- Cross-tie between the two legs of an A-shaped wishbone.
- Datum: the inner pivot line and the wishbone's centre line.
- The legs are steel tubes, 25 mm outside. Their centre lines run from 110 mm either side at the pivot line to 14.5 mm either side at 190 mm out. The tie is welded between them.
- Pivot eyes fill the first 14 mm from the pivot line. A spring saddle starts 100 mm out.
- The eyes can slide 0.5 mm along their pins, so the pins don't hold the legs together.
- Load: up to 2.8 kN pulls outward at the outer end.
- Eight a year, outdoors.

Pulled outward at its tip, the A tries to close. Each leg stands 26.7 degrees off the centre line, so the closing force at the eyes is 2.8 / 2 x tan 26.7 = 0.7 kN. Without a tie, that would press the eyes against the sides of their forks.

At 52 mm out the tie takes 0.7 x 190 / 138 = 1.0 kN. A 20 x 2 mm tube has 113 mm2 of steel, so it works at only 9 MPa. Strength doesn't set its size. I choose 20 mm because it lands on the flank of a 25 mm leg with room for a weld all round.

It sits 52 mm out, near the middle of the free space between eyes and saddle. The legs' centre lines are 168 mm apart there. The tube is sawn about 150 mm long, and both ends are notched in a jig to the legs' 25 mm diameter at their angle. The notches lean opposite ways, so the brace also sets the legs' spread while they are welded.

CAD program (build123d, mm):

```python
"""Brace. The origin is its middle, on the wishbone's centre line and 52 out from the pivot line; the tube lies along x, and y points outward."""

import math
from typing import NamedTuple
from build123d import *

BOTH = (-1, 1)
PITCH = {3: 0.5, 4: 0.7, 5: 0.8, 6: 1, 8: 1.25, 10: 1.5, 22: 1, 32: 1.5, 40: 1.5, 50: 1.5}
CORE = {3: 2.5, 4: 3.3, 5: 4.2, 6: 5, 8: 6.8}  # tap drills
LEAD_IN = 0.5


class Bore(NamedTuple):
    """Like holes: their mouths, the way into the metal, diameter, depth and how they are made (drill, tap, ream, mill, fit or notch)."""

    at: list
    way: Vector
    d: float
    depth: float
    kind: str = "drill"
    through: bool = True


def slant(degrees):
    return Vector(math.cos(math.radians(degrees)), math.sin(math.radians(degrees)))


def toward(point, way):
    return Location(Plane(origin=point, z_dir=way))


def polygon(points, plane=Plane.XY):
    return plane * Face(Wire.make_polygon([Vector(*p) for p in points]))


def spun(profile):
    """A solid of revolution about z, from (radius, z) corners."""
    return Solid.revolve(polygon(profile, Plane.XZ), 360, Axis.Z)


def bore_profile(b):
    r, point = b.d / 2, math.tan(math.radians(20))
    if b.kind == "tap" and not b.through:
        core, end = CORE[b.d] / 2, b.depth + 3 * PITCH[b.d]
        return [(0, 0), (r, 0), (r, b.depth), (core, b.depth), (core, end), (0, end + core * point)]
    if b.kind == "ream" and not b.through:
        return [(0, 0), (r, 0), (r, b.depth), (r - 0.1, b.depth), (r - 0.1, b.depth + 1), (0, b.depth + 1 + (r - 0.1) * point)]
    if b.kind == "fit":
        return [(0, 0), (r + LEAD_IN, 0), (r, LEAD_IN), (r, b.depth), (0, b.depth)]
    return [(0, 0), (r, 0), (r, b.depth), (0, b.depth)]


def drill(bores):
    """Cuts the holes out of the piece that is being built."""
    if bores:
        add([toward(p, b.way) * tool for b in bores for tool in [spun(bore_profile(b))] for p in b.at], mode=Mode.SUBTRACT)


def boss(d, z0, z1, at=((0, 0),), plane=Plane.XY, mode=Mode.ADD):
    """Round bosses, or round cuts, between two heights over a plane."""
    extrude([plane.offset(min(z0, z1)) * Pos(*p) * Face(Wire.make_circle(d / 2)) for p in at], amount=abs(z1 - z0), dir=plane.z_dir, mode=mode)


PIVOT_Y = 110
WISHBONE = 190
BONE = 25
BRACE = 20
BONE_WALL = 2
LOWER_LAND, BRACE_AT = 14.5, 52
SPLAY = math.degrees(math.atan2(PIVOT_Y - LOWER_LAND, WISHBONE))
BRACE_HALF = PIVOT_Y - (PIVOT_Y - LOWER_LAND) * BRACE_AT / WISHBONE
HORN = 8  # the brace ends 1 more than this from each leg's centre line, measured along the brace


def notches(d, ends):
    return [Bore([tuple(Vector(p) - way * 40)], way, d, 80, "notch") for p, way in ends]


BRACE_NOTCHES = notches(BONE, [((s * BRACE_HALF, 0, 0), slant(90 + s * SPLAY)) for s in BOTH])
d = BRACE
x0 = HORN + 1 - BRACE_HALF
x1 = BRACE_HALF - HORN - 1
cuts = BRACE_NOTCHES

with BuildPart() as tube:
    boss(d, x0, x1, plane=Plane.YZ)
    boss(d - 2 * BONE_WALL, x0, x1, plane=Plane.YZ, mode=Mode.SUBTRACT)
    drill(cuts)

result = tube.part
```
